A computer in a sealed hull gives off 12 W. A heat pipe brings this to the front, where the heat shoe hands it to the hull's end cap. Coordinates in mm: x across and z up from the hull's axis, y forward along the tray.

- Tray: upper face at z = 2, with 3.4 mm holes at x = -1 and 15, y = 248.
- Heat pipe: 6 mm diameter, axis at x = 14.5, z = 17; it comes from behind and ends at y = 275.
- End cap: flat face at y = 286. A soft pad, 28 x 20 x 3 and 6 W/mK, lies between and must be pressed to 2 mm as the tray slides home.
- A ring round the hull's axis surrounds the shoe; its bore narrows to 66 mm at y = 278.
- Dry air. 12 a year.

The shoe is a plain block, 28 x 41 x 20 mm, milled from 6061 aluminium, which conducts well and taps cleanly. Its front face ends at y = 284 and is as large as the pad. That leaves the 2 mm gap that squeezes the pad by a third. The pad then costs 12 x 0.002 / (6 x 0.028 x 0.020) = 7 K.

The ring sets the height and the right-hand side: the block's top corner lies 31 mm from the hull's axis, 2 mm inside the narrowest bore.

A blind 6.1 mm hole takes 32 mm of the heat pipe, with 0.05 mm all round for the bond. Two M3 threads, 7 mm deep, come up from the tray and end about 3 mm below the pipe's hole.

CAD program (build123d, mm):

```python
"""Heat shoe. It takes the heat pipe's far end, and presses its pad on the front cap's floor as the tray goes home"""

import math
from functools import cache
from build123d import *

HULL_LENGTH = 298
CAP_FLANGE = 24
CAP_SPIGOT = 26
CAP_FLOOR = 10
TRAY_THICK = 2
PAD_PRESSED = 2
COLD_Z = 12
COLD_THICK = 10
PIPE_LENGTH = 100
PIPE_X = 14.5
PIPE_FROM = 175
PIPE_SEAT = 6.1
SHOE_XS = (-6, 22)
SHOE_FROM = 243
SHOE_SPOTS = [(-1, 248), (15, 248)]
Y = Vector(0, 1, 0)
Z = Vector(0, 0, 1)
PITCH = {2.5: 0.45, 3: 0.5, 4: 0.7, 5: 0.8, 8: 1.25, 10: 1.5, 12: 1.5}
TAP_DRILL = {2.5: 2.05, 3: 2.5, 4: 3.3, 5: 4.2, 8: 6.8, 10: 8.5, 12: 10.5}


def at_z(points, z):
    return [(x, y, z) for x, y in points]


def seat(at, out, x=None):
    """The place of a part whose z points along out."""
    return Location(Plane(origin=at, z_dir=out, x_dir=x))


def outline(corners):
    """A face through corners (x, y) or (x, y, radius)."""
    with BuildSketch(mode=Mode.PRIVATE) as face:
        area = sum(a[0] * b[1] - b[0] * a[1] for a, b in zip(corners, [*corners[1:], corners[0]]))
        Polygon(*[c[:2] for c in corners][::1 if area > 0 else -1], align=None)
        for x, y, *radius in corners:
            if radius:
                fillet(face.vertices().sort_by_distance((x, y, 0))[0], radius[0])
    return face.sketch


def section(profile):
    """The half section of a round piece, from its corners (diameter, z) or (diameter, z, radius)."""
    return Plane.XZ * outline([(d / 2, *rest) for d, *rest in profile])


def holes(points, along, d, depth, **more):
    """A row of a hole table: where the drill enters, its way, size and depth."""
    return [dict(at=tuple(p), along=tuple(along), d=d, depth=depth, **more) for p in points]


def tapped(points, along, m, length):
    return holes(points, along, TAP_DRILL[m], length + math.ceil(4 * PITCH[m]) / 2, tap=m, tap_depth=length, pitch=PITCH[m])


@cache
def cutter(d, depth, wide, wide_depth, countersink, flat):
    mouth = [(countersink, 0), (wide, (countersink - wide) / 2)] if countersink else [(wide, 0)]
    step = [(wide, wide_depth), (d, wide_depth)] if wide != d else []
    with BuildPart(mode=Mode.PRIVATE) as tool:
        revolve(section([(0, 0), *mouth, *step, (d, depth), (0, depth + (0 if flat else 0.3 * d))]), Axis.Z)
    return tool.part


def drill(table):
    """Cuts the holes of a table in the piece being built, threads plain at their major diameter."""
    for hole in table:
        wide = hole.get("tap") or hole.get("ream") or hole["d"]
        with Locations(seat(hole["at"], hole["along"])):
            add(cutter(hole["d"], hole["depth"], wide, hole.get("tap_depth", hole["depth"] - 0.5), hole.get("countersink", 0), "flat" in hole),
                mode=Mode.SUBTRACT)


COLD_TOP, PIPE_Z = COLD_Z + COLD_THICK, COLD_Z + COLD_THICK / 2
SHOE_FACE = HULL_LENGTH - CAP_SPIGOT + CAP_FLANGE - CAP_FLOOR - PAD_PRESSED
SHOE_SCREW_HOLES = tapped(at_z(SHOE_SPOTS, TRAY_THICK), Z, 3, 7)
SHOE_HOLES = SHOE_SCREW_HOLES + holes([(PIPE_X, SHOE_FROM, PIPE_Z)], Y, PIPE_SEAT, PIPE_FROM + PIPE_LENGTH - SHOE_FROM + 1)

with BuildPart() as shoe:
    with Locations((SHOE_XS[0], SHOE_FROM, TRAY_THICK)):
        Box(SHOE_XS[1] - SHOE_XS[0], SHOE_FACE - SHOE_FROM, COLD_TOP - TRAY_THICK, align=Align.MIN)
    drill(SHOE_HOLES)

result = shoe.part
```
